This cover closes the electronics end of a robot's joint module against fine dust and holds its three round circuit boards in place. Measured from the shoulder of the motor housing, which is 64 mm across or more, a spigot of 60.94 mm rises 9 mm and carries an O-ring of 1 mm cord (groove root 59.4 mm) at 2.2 mm; on the spigot lies the board stack, 60.4 mm across, up to 20.6 mm, with plugs and wires up to 4 mm high on top. Three M2.5 threads on a 42 mm circle start 4.5 mm above the shoulder, the stack's height varies by a few tenths, and 38 covers are needed a year.

A round cover with a sealing bore is lathe work, so I turn it from 6061-T6 bar and mill only the details. The 61 mm bore slides over the spigot and squeezes the O-ring by 0.2 mm all round. Further in, the bore steps down to 58 mm, and this ledge presses on the rim of the outermost board.

The cap's edge stops 0.5 mm short of the shoulder. The three long screws therefore clamp the boards, whatever their thickness, and the seal still works because it is radial. Under the 2.5 mm end wall, 5.4 mm remain for plugs and wires. The side wall is 1.5 mm beside the boards, but 0.9 mm under the slot there, and 3 mm beyond the ledge.

The slots in the face are only 0.6 mm deep and the one in the side is blind too, so neither lets dust in. A small boss near the rim has a blind 4 mm hole.

The model, in CadQuery:

```python
"""Electronics cap. z runs from the closed end toward the motor housing, whose shoulder lies at z = 31."""

import math
import cadquery as cq

CLEAR = {2: 2.4, 2.5: 2.9, 3: 3.4, 4: 4.5, 5: 5.5}
LEAD_IN = 0.4
MODULE_D = 64
CAP_FACE, CAP_FLOOR, CAP_END, CAP_BORE = 2.5, 5, 31, 61
CAP_RIM = CAP_END - 0.5  # short of the housing, so that the cap clamps the boards at any thickness
BOSS_R, BOSS_D, BOSS_TOP, BOSS_HOLE = 25, 11, 0.5, 4
GRILLE_PITCH, GRILLE_SLOT, GRILLE_DEPTH, GRILLE_PANEL, GRILLE_RIB = 3, 1.5, 0.6, 10, 2
FLUTE_Z, FLUTE_WIDTH, FLUTE_FLOOR = 14, 3, 31.4  # the short slot in the cap's side; closed against dust like the grille
CAP_SCREW_R = 21
BOARD_T = 1.2
BOARD_GAP = 4
BOARD_LEDGE = 58
BOARD_Z = [10.4 + k * (BOARD_T + BOARD_GAP) for k in range(3)]

GRILLE_ROWS = [k * GRILLE_PITCH + math.copysign(GRILLE_RIB, k) * (abs(k) > 3) for k in range(-7, 8)]
GRILLE = [(u * (GRILLE_PANEL + GRILLE_RIB), y) for u in (-1, 0, 1) for y in (GRILLE_ROWS[4:-4] if u < 0 else GRILLE_ROWS)]  # the slots' centres; cross ribs part them into panels
CAP_SECTION = [
    (0, CAP_FACE),
    (MODULE_D / 2, CAP_FACE),
    (MODULE_D / 2, CAP_RIM),
    (CAP_BORE / 2 + LEAD_IN, CAP_RIM),
    (CAP_BORE / 2, CAP_RIM - LEAD_IN),
    (CAP_BORE / 2, BOARD_Z[0]),
    (BOARD_LEDGE / 2, BOARD_Z[0]),
    (BOARD_LEDGE / 2, CAP_FLOOR),
    (0, CAP_FLOOR),
]

boss = (-BOSS_R, 0)
cap = cq.Workplane("XZ").polyline(CAP_SECTION).close().revolve(360, (0, 0, 0), (0, 1, 0))
cap = cap.union(
    cq.Workplane("XY", origin=(*boss, BOSS_TOP)).circle(BOSS_D / 2).extrude(CAP_FACE - BOSS_TOP)
)

grille = (
    cq.Workplane("XY", origin=(0, 0, CAP_FACE))
    .pushPoints(GRILLE)
    .slot2D(GRILLE_PANEL, GRILLE_SLOT)
    .extrude(GRILLE_DEPTH)
)
flute = cq.Workplane("XY", origin=(0, FLUTE_FLOOR, FLUTE_Z)).box(
    2 * MODULE_D, MODULE_D - FLUTE_FLOOR, FLUTE_WIDTH, centered=(True, False, True)
)
screw_holes = (
    cq.Workplane("XY", origin=(0, 0, CAP_FACE))
    .polarArray(CAP_SCREW_R, 0, 360, 3)
    .circle(CLEAR[2.5] / 2)
    .extrude(CAP_FLOOR - CAP_FACE)
)
boss_hole = cq.Workplane("XY", origin=(*boss, BOSS_TOP)).circle(BOSS_HOLE / 2).extrude(1.5)

result = cap.cut(grille).cut(flute).cut(screw_holes).cut(boss_hole)
```
